People step on the sloping front corners of a patrol robot's painted plastic deck, and a shoe must not slip there. This pad covers the outer part of one corner slope; it is used on both sides of the robot, so 20 are needed a year. Take the middle of the slope's lower edge as datum, x toward the robot's side and y up the slope. The slope ends at y = 162, and on the outside along a line from (85, 0) to (240, 162); its edges are rounded to 7 mm. Another pad lies inward, with its border through (-4, 8), (-4, 58), (58, 104), (106, 104) and (126, 154). Nobody should trip on it, and floor cleaners will wet it.

Grip without a step to trip on calls for thin rubber: a 1 mm self-adhesive anti-slip sheet of EPDM. It is cut flat and glued down, with no holes in the deck.

The outline is what needs thought. Rubber that runs onto a rounded edge peels, so the pad keeps to the flat part: it begins 8 mm above the lower edge, ends at y = 154, and its outer border runs from (82, 8) to (224, 154), about 6 mm or more inside the slope's edge. Toward the other pad it follows that pad's border in steps; both the upright and the level stretch leave a channel 11 mm wide, where water runs off. Corners are rounded to 1.5 mm, since sharp points lift first.

The sheet is flat, so the right-hand pad is the same outline turned over, with adhesive on its other face.

CAD program (CadQuery, mm):

```python
"""Outer pad."""

import cadquery as cq

TREAD = 1

points = [(7, 8), (82, 8), (224, 154), (138, 154), (114, 93), (62, 93), (7, 52)]
radius = 1.5

result = cq.Workplane("XY").polyline(points).close().extrude(TREAD).edges("|Z").fillet(radius)
```
